- Carries control air from an oil separator to the solenoid on a compressor's intake valve.
- Datum: tube stop in the separator's fitting, which faces up. x runs toward the compressor, z up, in mm.
- Other end: tube stop at (467, 22, -393.5), also facing up. Both are compression fittings for 6 mm tube.
- The separator stands still. The compressor shakes on rubber mounts, and the line must follow it.
- Height: the crossing must stay between z 170 and z 213, over a valve and another tube and under a cooler.
- The other tube, also 6 mm thick, drops to the compressor at x 364, y -42, down to z -446. The line must stay clear of it.
- The solenoid's cable, 5.6 mm thick, is tied along the line.
- Air up to 17.6 bar with traces of oil, near parts at 85 °C.
- 200 a year.

One end stands still and the other shakes, so the line has to act as a soft spring. A direct route would be short and stiff. This one rises 193 mm, crosses over the valve and drops 459 mm before it turns to the solenoid. Each millimetre of sideways movement bends that long drop with about 3 x 200,000 x 6 x 1 / 459² = 17 MPa. Its fatigue life is still to be tested.

A thin tube also helps, because bending stress grows with diameter. With a 1 mm wall, 17.6 bar causes only 1.76 x 2 / 1 = 3.5 MPa.

The crossing lies at z 193, about midway in the height allowed. The long drop stands 20 mm from the other tube's, which leaves 14 mm between them. Four bends of 20 mm radius join five straights, all in one piece, so there is no joint between the fittings to leak. Both ends run straight for more than 60 mm, which leaves room to slide on nut and cutting ring.

Stainless 304 needs no coating that ties or cutting rings could damage.

The part in FreeCAD (millimetres):

```python
"""Control line. The origin is the middle of the separator lid's underside; the brief's datum lies at (-32, 42, 32)."""

import math

import FreeCAD as App
import Part
from FreeCAD import Vector

FLOOR_Z = 220
AXIS_X = 620
ISOLATOR_H = 60
MOTOR_H = 180
MOTOR_Y = 975
AXIS_Z = FLOOR_Z + ISOLATOR_H + MOTOR_H
BELL_L = 215
SUCTION_WALL = 60
INLET_AT = Vector(55, 50, 118)
INTAKE_PORT_Z = 28.5
SEP_X = 240
SEP_Y = 1340
SEP_Z = 430
SEP_L = 550
SEP_FLANGE_T = 20
TUBE_SEAT = 12
CHECK_VALVE_L = 26
X, Y, Z = Vector(1, 0, 0), Vector(0, 1, 0), Vector(0, 0, 1)


def at(origin, z=Z, x=X):
    """A place whose z axis and x axis point as named."""
    return App.Placement(origin, App.Rotation(x, z.cross(x), z))


MOTOR = Vector(AXIS_X, MOTOR_Y, AXIS_Z)
AIR_END = MOTOR + Vector(0, BELL_L + SUCTION_WALL, 0)
SCAVENGE_PORT = Vector(-48, 90, 88)
INTAKE = AIR_END + INLET_AT
CONTROL_PORT = at(Vector(0, 78, INTAKE_PORT_Z), Y, -X)
SOLENOID_PORT = at(Vector(0, 20, 26), Y)
SEPARATOR = Vector(SEP_X, SEP_Y, SEP_Z)
SEP_FLANGE = SEPARATOR + Vector(0, 0, SEP_L)
SEP_LID = SEP_FLANGE + Vector(0, 0, SEP_FLANGE_T)
LID_CONTROL = Vector(-32, 42, SEP_FLANGE_T)
LINE_Z = 225

# Lower ends of the other tube (scavenge) and of this one, seen from the separator lid
SCAVENGE_END = AIR_END + SCAVENGE_PORT + Vector(0, 0, CHECK_VALVE_L + TUBE_SEAT) - SEP_LID
CONTROL_END = at(INTAKE - SEP_LID) * CONTROL_PORT * SOLENOID_PORT * at(Vector(0, 0, TUBE_SEAT))


def arch(start, high, end):
    """Up from one point, across at a height, and down to the other."""
    return [start, Vector(start.x, start.y, high), Vector(end.x, end.y, high), end]


def bent(points, radius):
    """Path along straights and bends."""
    edges = []
    start = points[0]
    for before, corner, after in zip(points, points[1:], points[2:]):
        u = (corner - before).normalize()
        v = (after - corner).normalize()
        half = u.getAngle(v) / 2
        setback = radius * math.tan(half)
        bend_start = corner - u * setback
        bend_end = corner + v * setback
        middle = corner + (v - u).normalize() * (radius / math.cos(half) - radius)
        edges.append(Part.LineSegment(start, bend_start).toShape())
        edges.append(Part.Arc(bend_start, middle, bend_end).toShape())
        start = bend_end
    edges.append(Part.LineSegment(start, points[-1]).toShape())
    return Part.Wire(edges)


def swept(path, d, start, direction):
    section = Part.Wire([Part.makeCircle(d / 2, start, direction)])
    return path.makePipeShell([section], True, False)


def make_tube(d, wall, radius, points):
    path = bent(points, radius)
    start, direction = points[0], points[1] - points[0]
    outside = swept(path, d, start, direction)
    inside = swept(path, d - 2 * wall, start, direction)
    return outside.cut(inside)


CONTROL_LINE = [
    *arch(LID_CONTROL + Vector(0, 0, TUBE_SEAT), LINE_Z, SCAVENGE_END + Vector(20, 0, 180)),
    CONTROL_END.multVec(Vector(0, 0, 80)),
    CONTROL_END.Base,
]

result = make_tube(6, 1, 20, CONTROL_LINE)
Part.show(result)
```
